Design the panel that closes the rear of a dresser base and keeps it square. Heights are from the ground, widths from the centreline.

- Each end panel has a rebate, 15 mm wide and 9 mm deep, open to the rear. Its outer wall is 1,033 mm from the centre.
- Between the ends, four members finish level with the rebate's seat. Their mid-heights are 89, 371, 654 and 852 mm; the lower two are 22 mm thick, the upper two 36.
- The counter's underside is at 870 mm and covers the panel's top edge.

A sideways shove of 300 N at the counter is the worst load. The end panels shrink and swell from front to back, and the panel must not buckle or come loose through the year. It faces the wall and is never seen. Quantity: 40 a year.

Plywood suits this: one sheet is stiff in its own plane and hardly moves with humidity, where solid boards would need gaps and could not brace the case. At 9 mm it fills the rebates flush.

The panel is 2,065 wide, half a millimetre short of each rebate wall, and 810 high, from 60 up to the counter. It comes out of one standard 2,440 by 1,220 sheet.

There are five 4 by 40 screws into each of the four members, 440 apart, and five 3 by 30 screws up each end, 150 apart. The shove gives 300 × 810 / 2,065 = 118 N along each end, or 24 N a screw. The end screws are thinner because they enter the narrow seat of the rebate.

All 30 holes are countersunk, so that the heads stay clear of the wall. Outline and holes are cut in one routing.

CAD program (FreeCAD, mm):

```python
"""Base back. z = 0 is its lower edge, 60 mm above the ground; y = 0 is its front face, against the case."""

import FreeCAD as App
import Part
from FreeCAD import Vector


def row(count, pitch):
    return [(k - (count - 1) / 2) * pitch for k in range(count)]


T = 22  # thickness of the ends and of the two lower members
PLY_REBATE = 15
PLAY = 0.5
SCREW = (4, 40)
EDGE_SCREW = (3, 30)
CLEAR = {4.5: 5, 4: 4.5, 3: 3.5, 2.5: 2.8}
WIDTH, COUNTER_Z, COUNTER_T = 2080, 900, 30
CASE_H, INNER = COUNTER_Z - COUNTER_T, WIDTH / 2 - T
FLOOR_Z, CUPBOARD_Z = 78, 360  # undersides of floor and shelf
PLY_T, BACK_Z, RAIL_SCREW_X = 9, 60, row(5, 440)  # plywood back
EDGE_SCREW_Z = [450 + z for z in row(5, 150)]
RAIL_H = 36
MID_Z = 636
TOP_Z = CASE_H - RAIL_H
END_HOUSINGS = [(FLOOR_Z, T), (CUPBOARD_Z, T), (MID_Z, RAIL_H), (TOP_Z, RAIL_H)]
BACK_SCREWS = [(x, z + h / 2) for z, h in END_HOUSINGS for x in RAIL_SCREW_X]
EDGE_SCREWS = [(x, z) for x in row(2, 2 * INNER + PLY_REBATE) for z in EDGE_SCREW_Z]


def screw_hole(x, z, d):
    """Clearance hole through the back, with a 90 degree countersink in its rear face."""
    start, direction = Vector(x, PLY_T, z - BACK_Z), Vector(0, -1, 0)
    hole = Part.makeCylinder(CLEAR[d] / 2, PLY_T, start, direction)
    return hole.fuse(Part.makeCone(d, 0, d, start, direction))


back_w = 2 * (INNER + PLY_REBATE - PLAY)
back = Part.makeBox(back_w, PLY_T, CASE_H - BACK_Z, Vector(-back_w / 2, 0, 0))
holes = [screw_hole(x, z, SCREW[0]) for x, z in BACK_SCREWS]
holes += [screw_hole(x, z, EDGE_SCREW[0]) for x, z in EDGE_SCREWS]
back = back.cut(holes)

result = back
Part.show(result)
```
